Clamp a flexing rubber diaphragm to the top of a pump's connecting rod. Heights are from the rod's flat top.

1. The rod is flat to radius 14.5 mm, rises 3 mm by radius 20 and is level beyond. The diaphragm on it is 1.8 mm thick, with 0.4 mm sealing beads and a hole of radius 6.5 mm.
2. The beads must be squeezed by the same amount on every pump.
3. One central M6 countersunk screw (ISO 10642), tightened to 4 N m, holds the plate. Nothing may stand above it.
4. The diaphragm must be held out to radius 23 and bend gently beyond that.
5. At top centre the chamber's ceiling is 6.8 mm up, in a recess of radius 26.9. The rod rocks up to 2.2° with a 3 mm throw. Space left there costs vacuum, but contact is not allowed.
6. Gas load 350 N; water and ethanol vapour.
7. 10,000 a year.

To make the squeeze independent of the screw, a central boss of radius 6.4 mm stops on the rod and holds the plate's underside exactly 1.8 mm off it. The beads close from 2.2 to 1.8 mm, 18%. The underside then follows the rod's dish.

From radius 23 the edge curves away at a radius of 14 mm, so the diaphragm rolls on it instead of folding over a corner. The outside radius is 26 mm, 0.9 mm inside the recess.

The top is 6.3 mm up, which leaves 0.5 mm at top centre. Rocking lifts one side while the crank is still near the top, so the face falls 0.2 mm from radius 18 to the rim. The closest approach is then about 0.4 mm.

I die-cast it in A380 with the countersink formed in, face the top on a lathe because that height sets the dead space, and tumble it to take off sharp edges.

CAD program (OpenSCAD, mm):

```openscad
// Hold-down plate. Its boss seats on the rod and sets the beads' squeeze; the diaphragm rolls on its lip. The countersink takes ISO 10642 M6.

$fn = 180;

ROD_FLAT_R = 14.5;
ROD_DISH_R = 20;
ROD_DISH_H = 3;
DIAPHRAGM_T = 1.8;
BOSS_R = 6.5;
CLAMP_R = 23;
HOLD_H = 6.3;
HOLD_R = 26;
LIP_R = 14;
HOLD_FLAT_R = 18;  // the plate's top falls to its rim, which rises as the rod rocks
HOLD_FALL = 0.2;

ARC_STEPS = 12;

function xy(p) = [p[0], p[1]];
function unit(v) = v / norm(v);

// The arc of radius r that rounds corner p between its neighbours a and b.
function rounded(a, p, b, r) =
    let (
        u = unit(a - p),
        v = unit(b - p),
        half = acos(u * v) / 2,
        centre = p + unit(u + v) * r / sin(half),
        from = p + u * r / tan(half) - centre,
        start = atan2(from[1], from[0]),
        turn = sign(u[1] * v[0] - u[0] * v[1]) * (180 - 2 * half)
    )
    [for (i = [0 : ARC_STEPS])
        let (angle = start + turn * i / ARC_STEPS)
        centre + r * [cos(angle), sin(angle)]];

// A body of revolution about z through [r, z] points; a third number rounds that corner.
module turned(points) {
    n = len(points);
    rotate_extrude()
        polygon([for (i = [0 : n - 1])
            let (p = points[i])
            each len(p) == 3
                ? rounded(xy(points[(i + n - 1) % n]), xy(p), xy(points[(i + 1) % n]), p[2])
                : [p]]);
}

// The diaphragm's section from its hole to the top of the rod's dish, lift above its underside.
function dish(lift) =
    let (inset = lift * tan(atan2(ROD_DISH_H, ROD_DISH_R - ROD_FLAT_R) / 2))
    [[BOSS_R, lift], [ROD_FLAT_R - inset, lift], [ROD_DISH_R - inset, ROD_DISH_H + lift]];

stock = 0.0;

land = ROD_DISH_H + DIAPHRAGM_T;
top = stock > 0
    ? [[HOLD_R, HOLD_H + stock]]
    : [[HOLD_R, HOLD_H - HOLD_FALL], [HOLD_FLAT_R, HOLD_H]];

turned([
    [3.3, 0],
    [BOSS_R - 0.1, 0],
    each dish(DIAPHRAGM_T),
    [CLAMP_R + 1.3, land, LIP_R],
    [HOLD_R - 0.05, land + 0.3, 0.4],
    each top,
    [6.72 + stock, HOLD_H + stock],
    [3.35, HOLD_H - 3.37]
]);
```
